- Small pinion between the first and second stages of a mower's wheel drive.
- It turns at 890 rpm on a fixed, greased 3 mm steel pin, both ways, and passes 0.13 N m at peak.
- Datum: its lower end, z 0.
- A plastic wheel is moulded round it from z 0 to 2 and drives it; the two must never slip.
- It drives a wheel 18.9 mm away: 42 teeth, module 0.7, 20°, shifted inward by 0.3 module, z 2.8 to 6.8. Ratio 3.5:1.
- A fixed boss above has its face at z 8.7; 0.4 mm of end play is wanted.
- Yearly need: 60,000.

About 30 N acts on teeth of module 0.7, some 32 MPa over a 4 mm face, at 890 rpm for hours a day. Plastic would wear there, so I take sintered steel. Powder pressing gives teeth and bore in one stroke, and 60,000 a year pays for the tool.

The same twelve teeth run the full 8.3 mm. The lowest 2 mm serve as the key for the moulded wheel, so no separate knurl or flat is needed, and the shape stays a plain prism that leaves the die easily. The top ends 0.4 mm under the boss.

An outward shift of 0.3 module keeps twelve teeth nearly free of undercut. It also leaves about 1.8 mm of steel between the roots and the 3.1 mm bore, which runs with 0.1 mm of play on the pin.

The model, in build123d:

```python
"""First pinion."""

from collections import namedtuple
from itertools import accumulate
from math import acos, cos, pi, radians, sin, tan
from build123d import *

UP = (Align.CENTER, Align.CENTER, Align.MIN)
Stage = namedtuple("Stage", "module teeth z face backlash dedendum")  # of the stage's wheel: teeth, underside, face width, and two sizes in modules
STAGES = [Stage(0.5, 54, 2.7, 5, 0.12, 1.45), Stage(0.7, 42, 8.5, 4, 0.06, 1.3), Stage(0.9, 36, 13.3, 4.5, 0.06, 1.25), Stage(1.25, 36, 18.8, 7.7, 0.08, 1.35)]
PINION_TEETH = 12
PRESSURE_ANGLE = 20
SHIFT = 0.3  # pinions outward, wheels inward
PINION_BACKLASH, PINION_DEDENDUM, ROOT_ROUND = 0.14, 1.45, 0.55  # in modules; tips and round roots still pass when the centres are 0.16 mm short, and more in the later stages
CENTRES = [s.module * (s.teeth + PINION_TEETH) / 2 for s in STAGES]
THIRD_X, SECOND_X, FIRST_X, MOTOR_X = accumulate(reversed(CENTRES))
Axle = namedtuple("Axle", "x d length foot seat pinion_top")  # foot of the pin; top of its boss
AXLES = [Axle(FIRST_X, 3, 22, 1, 4.9, 14), Axle(SECOND_X, 3, 28, 1, 8, 19), Axle(THIRD_X, 4, 20, 9.7, 14.2, 26.5)]
BORE_PLAY = 0.1
FIRST_HUB_FLOOR = 0.8


def level(z):
    return Plane.XY.offset(z)


def gear_outline(z, module, teeth, shift, backlash, dedendum, first, addendum=1):
    """Involute teeth with full round roots. first: the angle of the first tooth's middle, in pitches."""
    alpha, pitch, r = radians(PRESSURE_ANGLE), 2 * pi / teeth, module * teeth / 2
    base, tip, root = r * cos(alpha), r + module * (addendum + shift), r - module * (dedendum - shift)
    start = max(base * 1.002, root + ROOT_ROUND * module)

    def half_tooth(radius):
        roll = acos(base / radius)
        return (pi / 2 + 2 * shift * tan(alpha) - backlash) / teeth + tan(alpha) - alpha - tan(roll) + roll

    def point(radius, angle):
        return Vector(radius * cos(angle), radius * sin(angle))

    radii, edges = [start + (tip - start) * (i / 4) ** 1.5 for i in range(5)], []
    for middle in ((first + k) * pitch for k in range(teeth)):
        rise, fall = ([point(q, middle + side * half_tooth(q)) for q in radii] for side in (-1, 1))
        edges += [Edge.make_spline(rise), Edge.make_three_point_arc(rise[-1], point(tip, middle), fall[-1]), Edge.make_spline(fall[::-1]),
                  Edge.make_three_point_arc(fall[0], point(root, middle + pitch / 2), point(start, middle + pitch - half_tooth(start)))]
    with BuildSketch(level(z)) as outline:
        add(Face(Wire(edges)))
    return outline.sketch


def pinion_outline(stage, z=0):
    return gear_outline(z, stage.module, PINION_TEETH, SHIFT, PINION_BACKLASH, PINION_DEDENDUM, 0)


FIRST_PINION_Z = AXLES[0].seat + FIRST_HUB_FLOOR

height = AXLES[0].pinion_top - FIRST_PINION_Z
with BuildPart() as pinion:
    extrude(pinion_outline(STAGES[1]), amount=height)
    Cylinder((AXLES[0].d + BORE_PLAY) / 2, height, align=UP, mode=Mode.SUBTRACT)

result = pinion.part
```
